Beside the lifting head of a stone saw stands a vertical 12 mm rod with two adjustable dogs that trip the overtravel switches. Two posts hold it, 550 mm apart, so 120 are made a year. Each fixes to the edge of a 24 mm steel plate, which has an M8 thread 16 mm deep, and holds the rod's axis 20 mm from that edge. When the head is low, the upper post passes the fixed plate that carries the switches, 37 mm from the same edge. The rod must slide out lengthwise and lock without play. The switches work without contact, so the posts feel only vibration and the hand that sets the dogs. Spray reaches them constantly, and a sheet-metal cover with slots 22 mm wide comes off past them.

With almost no load, rust and handling set the design. The post is turned from 304 stainless bar, which needs no paint that a sliding rod would scrape off.

Its diameter is 20 mm, which passes the cover's 22 mm slot and leaves nearly 4 mm of wall beside the cross hole. That hole is 12.2 mm wide and 20 mm from the seat, so the rod slides through by hand.

An M8 stud, 14 mm long, is turned in one piece with the post. It is undercut at the shoulder, so the post seats squarely on the plate's edge. But the thread pulls up tight at any angle, so a cross hole drilled beforehand can stand up to 90° off the vertical, and the rod then won't pass through both posts. The cross hole is therefore drilled last. Each post is first screwed tight into its own thread with a strap wrench and marked for the vertical; the cross hole is drilled to that mark, a 12 mm bar through it turns the post tight to the mark again, and the post stays with that thread. A spare comes without the hole, and is marked and drilled in the same way.

The body runs on 16 mm beyond the rod's axis, which leaves 1 mm to the switches' plate, and an M6 thread down its middle takes a set screw that clamps the rod from the end, where a key reaches it with the cover in place.

CAD program (build123d, mm):

```python
"""Dog post, drawn upright: z = 0 is its seat on the plate's edge, and x, along the rod, is vertical on the saw."""

import math
from build123d import *

X = Vector(1, 0, 0)
Z = Vector(0, 0, 1)
SLIDE_W = 326
DOG_ROD = 12
DOG_ROD_X = 183
DOG_POST = 20


def along(point, way):
    return Location(Plane(origin=point, z_dir=way))


def boss(points, way, d, length, mode=Mode.ADD):
    with Locations(*[along(p, way) for p in points]):
        Cylinder(d / 2, length, align=(Align.CENTER, Align.CENTER, Align.MIN), mode=mode)


def drill(points, way, d, depth):
    boss(points, way, d, depth, Mode.SUBTRACT)


def path(points, close=False):
    """Lines through (u, v) or (u, v, corner radius)."""
    corners, turns = [Vector(p[0], p[1]) for p in points], []
    for k, (corner, p) in enumerate(zip(corners, points)):
        radius = p[2] if len(p) > 2 else 0
        back, on = ((corners[j % len(corners)] - corner).normalized() for j in (k - 1, k + 1))
        half = math.radians(back.get_angle(on)) / 2
        reach = radius / math.tan(half) if radius else 0
        middle = corner + (back + on).normalized() * (radius / math.sin(half) - radius) if radius else None
        turns.append((corner + back * reach, middle, corner + on * reach))
    edges = []
    for k, (start, middle, end) in enumerate(turns):
        if middle is not None:
            edges.append(Edge.make_three_point_arc(start, middle, end))
        following = turns[(k + 1) % len(turns)][0]
        if (close or k + 1 < len(turns)) and (following - end).length > 1e-6:
            edges.append(Edge.make_line(end, following))
    return Wire(edges)


def outline(plane, points):
    return plane * Face(path(points, close=True))


def turned(points):
    """Half section of a round piece, as (radius, z)."""
    return outline(Plane.XZ, points)


DOG_POST_REACH = DOG_ROD_X - SLIDE_W / 2

r, end = DOG_POST / 2, DOG_POST_REACH + 16
with BuildPart() as part:
    revolve(turned([(0, -14), (3, -14), (4, -13), (4, -2.5), (3, -2.5), (3, 0), (r, 0), (r, end - 1), (r - 1, end), (0, end)]))
    drill([(-r, 0, DOG_POST_REACH)], X, DOG_ROD + 0.2, DOG_POST)  # drilled last, to a mark for the vertical made with the post tight in its own thread
    drill([(0, 0, end)], -Z, 6, 16)

result = part.part
```
